Middle stage of a three-stage gearbox in a robot's forearm drive. Needed: 200 a year. The datum is a 21 mm shoulder on the shaft that carries this wheel.

- Shaft: seat of 17.03 mm, 15 mm long, with a 5 mm wide key 10 mm long. The wheel is pushed on against the shoulder.
- Driving pinion: module 1.25, 17 teeth, 20°, on an axis 49.375 mm away; its teeth run from the shoulder's plane 14 mm back.
- Neighbours: a gear 3 mm beyond the shoulder's plane, another wheel 17 mm behind it.
- Torque on the shaft: 28 N m at the peak, in both directions.
- The forearm must not rattle: about 0.04 mm of play in this mesh.
- Runs in grease.

At module 1.25 the axes leave 79 teeth in all, so the wheel has 62 and steps down 3.65:1. It is 14 mm wide, matching the pinion, which leaves 3 mm to the moving gear on each side.

The teeth carry 28 / 0.03875 = 720 N, about 100 MPa at the root. Strength alone would allow a softer steel. But the small pinion is hard, and wear would open the 0.04 mm of play. So the wheel is 16MnCr5, hobbed, case-hardened and honed, each tooth 0.02 mm thin.

The disc is solid. At half a kilogram, a recessed web would save little and add a turning cut. The bore is ground to 17 mm after hardening and grips its seat with 0.03 mm of interference. A keyway backs the press fit, and chamfers at both ends lead it on.

CAD program (build123d, mm):

```python
"""Slow wheel. The shaft's axis is z; its shoulder lies at z = -68, and the wheel reaches from there down to -82."""

import math
from collections import namedtuple
from functools import cache
from build123d import *

X = Vector(1, 0, 0)
Z = Vector(0, 0, 1)
LEAD = 0.5  # lead-in chamfer of bores and spigots
PITCH = {3: 0.5, 4: 0.7, 5: 0.8, 6: 1, 8: 1.25, 10: 1.5, 12: 1.75, 20: 1.5}
KEY = {11: (4, 4, 1.8), 12: (4, 4, 1.8), 15: (5, 5, 2.3), 17: (5, 5, 2.3), 19: (6, 6, 2.8), 24: (8, 7, 3.3), 64: (10, 6, 2.2)}  # DIN 6885: width, height, depth in the hub
DRILL_POINT = 140
Step = namedtuple("Step", "at way d core rise kind")
Flat = namedtuple("Flat", "level way corners rise")


def polar(r, angle, centre=(0, 0)):
    return centre[0] + r * math.cos(math.radians(angle)), centre[1] + r * math.sin(math.radians(angle))


def spot(axis, level, place=(0, 0)):
    """The point at level along an axis; place holds the other two of x, y, z."""
    u, v = place
    return Vector(level, u, v) if axis.X else Vector(u, level, v) if axis.Y else Vector(u, v, level)


def facing(point, way, turn=0):
    """A place whose z looks along way. Its x is the first cross axis, turned toward the second."""
    first = spot(way, 0, polar(1, turn)) if sum(map(bool, way)) == 1 else X
    return Plane(origin=point, x_dir=first, z_dir=way).location


def across(axis, level):
    return Plane.YZ.offset(level) if axis.X else Plane.XZ.offset(-level) if axis.Y else Plane.XY.offset(level)


def oblong(u0, u1, v0, v1, r=0):
    return [(u0, v0, r), (u1, v0, r), (u1, v1, r), (u0, v1, r)]


def outline(plane, corners):
    """A sketch through corners (u, v) or (u, v, radius)."""
    with BuildSketch(plane) as sketch:
        Polygon(*[c[:2] for c in corners], align=None)
        for u, v, *r in corners:
            if r and r[0]:
                fillet(sketch.vertices().sort_by_distance((u, v, 0))[0], r[0])
    return sketch.sketch


def slab(axis, start, end, corners, draft=0, mode=Mode.ADD):
    """Extrudes an outline along an axis, from start to end."""
    extrude(outline(across(axis, start), corners), abs(end - start), dir=axis * math.copysign(1, end - start), taper=draft, mode=mode)


def turn(profile, axis=Z, centre=(0, 0), mode=Mode.ADD):
    """Revolves a profile of (radius, level) or (radius, level, fillet) about an axis."""
    origin, radial = spot(axis, 0, centre), spot(axis, 0, (1, 0))
    revolve(outline(Plane(origin, x_dir=radial, z_dir=radial.cross(axis)), profile), Axis(origin, axis), mode=mode)


def drilled_depth(holes):
    """How deep the drill's full diameter goes: three pitches past a blind thread."""
    return holes.depth + 3 * PITCH[holes.d] * (holes.kind == "tapped")


def pilot(d):
    """The drill before a reamer."""
    return round(d - 0.2, 1)


def countersink(screw):
    return round(2.24 * screw + 0.2, 1)  # ISO 10642, a tenth under the face


@cache
def cutter(cut):
    """The room that one hole or step takes, about z."""
    r = cut.d / 2
    if isinstance(cut, Step):
        core = cut.core / 2 * (cut.kind == "spigot")
        outer = [(r, cut.rise - LEAD), (r + LEAD, cut.rise)] if cut.kind == "bore" else [(r, cut.rise)]
        inner = [(core - LEAD, cut.rise), (core, cut.rise - LEAD)] if cut.kind == "spigot" else [(core, cut.rise)]
        profile = [(core, 0), (r, 0), *outer, *inner]
    else:
        top, floor = [(r, 0), (0, 0)], [(0, -cut.depth), (r, -cut.depth)]
        if cut.kind in ("tapped", "reamed"):
            core, deep = ((cut.d - PITCH[cut.d]) / 2, drilled_depth(cut)) if cut.kind == "tapped" else (pilot(cut.d) / 2, cut.depth + 1)
            floor = [(0, -deep - core / math.tan(math.radians(DRILL_POINT / 2))), (core, -deep), (core, -cut.depth), (r, -cut.depth)]
        if cut.kind == "dot":
            top, floor = [(r, 1), (0, 1)], [(0, -cut.depth), (r, r / math.tan(math.radians(59)) - cut.depth)]
        if cut.kind == "countersunk":
            mouth = countersink(int(cut.d)) / 2
            top = [(r, r - mouth), (mouth, 0), (0, 0)]
        if cut.sink:
            top = [(r, 0), (cut.sink[0] / 2, 0), (cut.sink[0] / 2, cut.sink[1]), (0, cut.sink[1])]
        profile = floor + top
    with BuildPart() as room:
        turn(profile)
    return room.part


def machine(*cuts):
    """Takes holes, steps and flats out of the piece that is being built."""
    for cut in cuts:
        if isinstance(cut, Flat):
            sense = sum(cut.way)
            slab(cut.way * sense, cut.level, cut.level + sense * cut.rise, cut.corners, mode=Mode.SUBTRACT)
            continue
        points, bare = ([cut.at], cut._replace(at=None, way=None)) if isinstance(cut, Step) else (cut.spots, cut._replace(spots=None, way=None))
        room = cutter(bare)
        with Locations(*[facing(point, cut.way) for point in points]):
            add(room, mode=Mode.SUBTRACT)


def keyway(bore, start, end):
    width, _, depth = KEY[bore]
    slab(Z, start, end, oblong(0, bore / 2 + depth, -width / 2, width / 2), mode=Mode.SUBTRACT)


PRESSURE_ANGLE, BACKLASH = 20, 0.02
Gear = namedtuple("Gear", "module teeth thin", defaults=(BACKLASH,))


def pitch_radius(gear):
    return gear.module * gear.teeth / 2


def tip_radius(gear):
    return pitch_radius(gear) + gear.module


def flank(gear):
    """One involute flank from root to tip, as radius and angle from the tooth's middle."""
    involute = lambda a: math.tan(a) - a
    pitch, base = pitch_radius(gear), pitch_radius(gear) * math.cos(math.radians(PRESSURE_ANGLE))
    half = (math.pi * gear.module / 2 - gear.thin) / (2 * pitch) + involute(math.radians(PRESSURE_ANGLE))
    root = pitch - 1.25 * gear.module
    return [(r, math.degrees(half - involute(math.acos(min(base / r, 1))))) for r in (root, max(base, root), pitch, tip_radius(gear))]


@cache
def toothed(gear, level):
    """A spur gear's outline, with a tooth on +x."""
    root, start, pitch, tip = flank(gear)
    with BuildSketch(Plane.XY.offset(level)) as sketch:
        edges = []
        for k in range(gear.teeth):
            at = lambda point, side, step=0: polar(point[0], 360 * (k + step) / gear.teeth + side * point[1])
            for side in (-1, 1):
                edges.append(Edge.make_three_point_arc(at(start, side), at(pitch, side), at(tip, side)))
                if start != root:
                    edges.append(Edge.make_line(at(root, side), at(start, side)))
            edges.append(Edge.make_three_point_arc(at(tip, -1), at(tip, 0), at(tip, 1)))
            edges.append(Edge.make_three_point_arc(at(root, 1), at(root, 0, 0.5), at(root, -1, 1)))
        make_face(edges)
    return sketch.sketch


SLOW_WHEEL = Gear(1.25, 62)
MIDDLE_PLANE = (-82, -68)


def wheel(gear, bore, plane, *holes):
    with BuildPart() as blank:
        extrude(toothed(gear, plane[0]), plane[1] - plane[0], dir=Z)
        turn([(0, plane[0]), (bore / 2 + LEAD, plane[0]), (bore / 2, plane[0] + LEAD), (bore / 2, plane[1] - LEAD), (bore / 2 + LEAD, plane[1]), (0, plane[1])], mode=Mode.SUBTRACT)
        keyway(bore, *plane)
        machine(*holes)
    return blank.part


SLOW_SEAT = 17
SLOW_WHEEL_SIZE = (SLOW_WHEEL, SLOW_SEAT, MIDDLE_PLANE)

result = wheel(*SLOW_WHEEL_SIZE)
```
